Job: carry the drive from a belt pulley to the wave generator of a robot arm's shoulder reducer, while the arm's cables pass through the middle. One per robot, 50 a year.

Take the wave generator's mounting face as zero and count toward the pulley. The generator has a 15 mm bore and four M3 threads on a 27 mm circle. A fixed cover leaves a recess, 51 mm in diameter and 3.6 mm deep, in front of it. Two 6802 bearings (15 x 24 x 5, inner ring 17.9 mm outside) sit in the cover from 4 to 14 mm. The pulley, with a 15 mm bore and an M3 set screw, takes up 14 to 28 mm.

A cable tube of 10 mm outside diameter runs through on the same axis and turns at a different speed, so it mustn't touch.

Torque peaks at about 0.6 N m, at up to 400 rpm. The space is dry and closed.

Here the neighbours' bores set the sizes, not the load. Outside, bearings and pulley ask for 15 mm. Inside, an 11 mm bore leaves the cable tube 0.5 mm all round. That makes a 2 mm wall, and 0.6 N m twists it with only 1.3 MPa.

At one end a 36 mm flange bolts to the wave generator, and a 15 mm spigot, 3 mm long with its chamfer, centres in its bore. The flange is 3 mm thick, so it clears the cover's floor by 0.6 mm. Its M3 screws are countersunk because their heads face that floor. A 17.5 mm step, 1 mm long, then meets the first bearing's inner ring without touching the outer one.

The part is turned from 7075 bar in two chuckings, then drilled and countersunk. Aluminium keeps the mass that the motor must spin up low, and the anodised surface suits the light bearing fit.

The model, in FreeCAD:

```python
"""Input shaft. The wave generator's mounting face lies at z = 10, and the pulley is toward -z."""

import math
import FreeCAD as App
import Part
from FreeCAD import Vector

CLEAR = {2: 2.4, 2.5: 2.9, 3: 3.4, 4: 4.5, 5: 5.5, 6: 6.6, 8: 9}
SUNK_HEAD = {2.5: (5.6, 1.5), 3: (6.72, 2), 4: (8.96, 2.5), 6: (13.44, 4)}  # ISO 10642: head, key
LEAD_IN = 0.5
SPLINE_SEAT = 17.5
SPLINE_W = 7.5
WAVE_PCD = 27
BELT_Y = -12
Z = Vector(0, 0, 1)


def polar(radius, degrees):
    return radius * math.cos(math.radians(degrees)), radius * math.sin(math.radians(degrees))


def ring_of(diameter, count, start=0):
    return [polar(diameter / 2, start + 360 * k / count) for k in range(count)]


def seats(way, points):
    """Where screws bear: one place for each point, its z toward the head."""
    return [App.Placement(Vector(*point), App.Rotation(Z, way)) for point in points]


WAVE_SCREWS = seats(Z * -1, [(x, y, SPLINE_SEAT - SPLINE_W - 3) for x, y in ring_of(WAVE_PCD, 4, 45)])


def countersunk(shape, places, m, grip):
    head = SUNK_HEAD[m][0]
    depth = (head - m) / 2
    hole = Part.makeCylinder(CLEAR[m] / 2, grip, Vector(0, 0, -grip))
    sink = Part.makeCone(m / 2, head / 2, depth, Vector(0, 0, -depth))
    for place in places:
        shape = shape.cut(hole.transformed(place.toMatrix()))
        shape = shape.cut(sink.transformed(place.toMatrix()))
    return shape


def turned(*points):
    """Revolves a half section of (diameter, z) corners."""
    corners = [Vector(d / 2, 0, z) for d, z in points]
    section = Part.Face(Part.makePolygon(corners + corners[:1]))
    return section.revolve(Vector(0, 0, 0), Z, 360)


face, start = SPLINE_SEAT - SPLINE_W, BELT_Y - 6
shaft = turned((11, start), (14, start), (15, start + LEAD_IN), (15, face - 4), (17.5, face - 4), (17.5, face - 3), (36, face - 3), (36, face), (14.96, face),
               (14.96, face + 2.5), (14, face + 3), (11, face + 3))
shaft = countersunk(shaft, WAVE_SCREWS, 3, 3)

result = shaft
Part.show(result)
```
